The upper jaw of a bench terminal crimper rocks on a pivot and presses the upper die down. Positions are from the pivot's axis, jaws shut.

- **Pivot:** 12.02 mm pin, fixed in side plates 12 mm apart, oiled from above each shift.
- **Die:** 35 mm pattern, centred 31 mm ahead, on a seat 2 mm above the axis. Its body ends 13.5 mm ahead; its tongue is 3.9 mm thick and ends 17.5 mm ahead. Two ribs of 4.8 mm radius, 0.6 mm high, lie 26.5 and 39.5 mm ahead.
- **Die screw:** 5 mm above the seat at the die's middle, entered from the left. 6 mm countersunk head, 3.97 mm shank, M4 tip.
- **Tail:** 10.02 mm pin, 30 mm behind and 17 mm up, in a 3.8 mm link that pushes along a line 34.3 mm from the pivot.
- **Load:** 12.7 kN at the die's middle, or in one nest 34 mm ahead; jammed at the middle, an estimated 16.5 kN, rarely 22.
- **Swing:** 15 degrees.
- **Room:** 10.6 mm below the axis.
- **Quantity:** 1,500 a year.

The tail must push with 12.7 × 31 / 34.3 = 11.5 kN, so the jaw is a strong bell crank in little width. It is cut from 42CrMo4 plate, milled, hardened and ground to 11.8 mm, which leaves 0.2 mm between the side plates.

Two 4 mm slots take the die's tongue and the link; the jaw stays solid round the pivot. At the front slot's root, nominal bending is 12,700 × 13.75 / (7.8 × 20.4² / 6) = 320 N/mm². Both slots therefore end in a 2 mm radius.

The throat behind the seat is worse, an estimated 700 N/mm² at full force, and 800 with that force 34 mm ahead, still to be tested. It has a 5 mm radius, and the underside is undercut there so that the die's overhanging rear end clears it. The seat's notches are only 0.8 mm deep, because they lie in the tension face. A jam at the die's middle raises the throat's stress to 700 × 16.5 / 12.7 = 910 N/mm², and rarely to 1,210. With the same moment, a jam 34 mm ahead rarely presses with 22 × 31 / 34 = 20 kN, which brings 800 × 20 / 12.7 = 1,260. In plate this thick, common quenched and tempered 42CrMo4 yields at 750, less than even a full crimp 34 mm ahead brings, so the jaw must be hardened and tempered to 44 to 48 HRC, where it yields at about 1,300.

The bores leave 0.04 mm to run. Pressure on the tail pin is 11,500 / (10 × 7.8) = 147 N/mm². With the force 34 mm ahead the tail pushes with 12.6 kN, which puts 161 N/mm² on its pin, and bending at the front slot's root is 390. A 2.5 mm hole from the top brings oil to the pivot.

CAD program (OpenSCAD, mm):

```openscad
/* Upper jaw, drawn on its side: z is the pivot's axis, x runs back, y up, and the left face lies at the bottom. Solid round the pivot, and slotted into two cheeks for the die and for the toggle link; both slots end in a drilled root. Its ground throat bears 700 N/mm2 at full force, and 800 if that acts 34 mm ahead of the pivot; both are estimates. */

$fn = 96;
eps = 0.01;

PLATE_T = 4;
UPPER_JAW_T = 11.8;
PIVOT_D = 12;
PIN_D = 10;
RUN = 0.06;
JAW_NOSE = -48;
UPPER_SEAT = 2;
JAW_BACK = 25.5;
SEAT_NOTCHES = [-39.5, -26.5];  // for the dies' ribs; shallow, to spare the jaws' tension faces
NOTCH_R = 5;
NOTCH_DEPTH = 0.8;
TAIL_PIN = [30, 17];
TAIL_R = 11;
BOSS_R = 10.5;
THROAT_AT = [-17.5, UPPER_SEAT];  // the upper jaw's throat is undercut behind the seat
THROAT_RISE = 20;
THROAT_R = 5;
PIVOT_OIL_D = 2.5;  // from the jaw's top down to the pivot
DIE_AT = -31;
DIE_L = 35;
DIE_SCREW_DROP = 5;
DIE_SCREW_HEAD = 6;
CHEEK_HOLE = 4;
TONGUE_L = 32;  // the tongue ends short of the upper jaw's round slot root, and a die that is the wrong way round won't take its screw
TONGUE_SHIFT = 2.5;
TONGUE_PLAY = 0.25;
TONGUE_ROOM = DIE_AT + TONGUE_L / 2 - TONGUE_SHIFT + TONGUE_PLAY;  // the centre of that root

function xy(p) = [p[0], p[1]];
function unit(v) = v / norm(v);
function heading(a, b) = atan2(b[1] - a[1], b[0] - a[0]);

// Points on an arc, from one angle through a turn.
function arc(centre, r, from, turn) =
    let (n = ceil(abs(turn) * $fn / 360))
    [for (i = [0:n]) centre + r * [cos(from + turn * i / n), sin(from + turn * i / n)]];

// The arc that rounds the outer corner p between a and b, anticlockwise.
function corner(a, p, b, r) =
    let (
        u = unit(a - p),
        v = unit(b - p),
        half = acos(u * v) / 2
    )
    arc(p + unit(u + v) * r / sin(half), r, heading(a, p) - 90, 180 - 2 * half);

// A polygon of [x, y] or [x, y, corner radius], given anticlockwise.
module outline(points) {
    n = len(points);
    polygon([
        for (i = [0:n - 1])
            each len(points[i]) > 2
                ? corner(xy(points[(i + n - 1) % n]), xy(points[i]), xy(points[(i + 1) % n]), points[i][2])
                : [points[i]]
    ]);
}

// Rounds the inner corners.
module filleted(r) {
    offset(r = -r) offset(delta = r) children();
}

// Fills the corner between the throat and the boss; x runs along the throat.
module throat_fillet() {
    throat_y = THROAT_AT[1] * cos(THROAT_RISE) - THROAT_AT[0] * sin(THROAT_RISE);
    y = throat_y - THROAT_R;
    x = -sqrt(pow(BOSS_R + THROAT_R, 2) - y * y);
    to_boss = atan2(-y, -x);
    rotate(THROAT_RISE)
        polygon(concat(arc([x, y], THROAT_R, 90, to_boss - 90), [[0, BOSS_R]]));
}

module profile() {
    difference() {
        union() {
            filleted(3) {
                outline([
                    [JAW_NOSE, UPPER_SEAT, 1],
                    THROAT_AT,
                    THROAT_AT + 2 * BOSS_R * [cos(THROAT_RISE), sin(THROAT_RISE)],
                    TAIL_PIN,
                    [TAIL_PIN[0], JAW_BACK],
                    [-9, JAW_BACK, 10],
                    [JAW_NOSE, 11.5, 7]
                ]);
                hull() {
                    circle(BOSS_R);
                    translate(TAIL_PIN) circle(TAIL_R);
                }
            }
            throat_fillet();
        }
        for (x = SEAT_NOTCHES)
            translate([x, UPPER_SEAT - NOTCH_R + NOTCH_DEPTH]) circle(NOTCH_R);
        circle(d = PIVOT_D + RUN);
        translate(TAIL_PIN) circle(d = PIN_D + RUN);
    }
}

// A slot between the cheeks, with its round ends centred on x1 and x2.
module slot(x1, x2) {
    rotate([90, 0, 0])
        linear_extrude(4 * JAW_BACK, center = true)
            hull()
                for (x = [x1, x2])
                    translate([x, 0]) circle(d = PLATE_T);
}

module die_screw_hole() {
    translate([DIE_AT, UPPER_SEAT + DIE_SCREW_DROP, -UPPER_JAW_T / 2 - eps]) {
        cylinder(d = CHEEK_HOLE, h = UPPER_JAW_T + 2 * eps);
        cylinder(r1 = DIE_SCREW_HEAD / 2 + eps, r2 = 0, h = DIE_SCREW_HEAD / 2 + eps);
    }
}

difference() {
    linear_extrude(UPPER_JAW_T, center = true) profile();
    slot(TONGUE_ROOM - DIE_L, TONGUE_ROOM);
    slot(TAIL_PIN[0] - TAIL_R, TAIL_PIN[0] + TAIL_R);
    die_screw_hole();
    rotate([-90, 0, 0]) cylinder(d = PIVOT_OIL_D, h = JAW_BACK + eps);
}
```
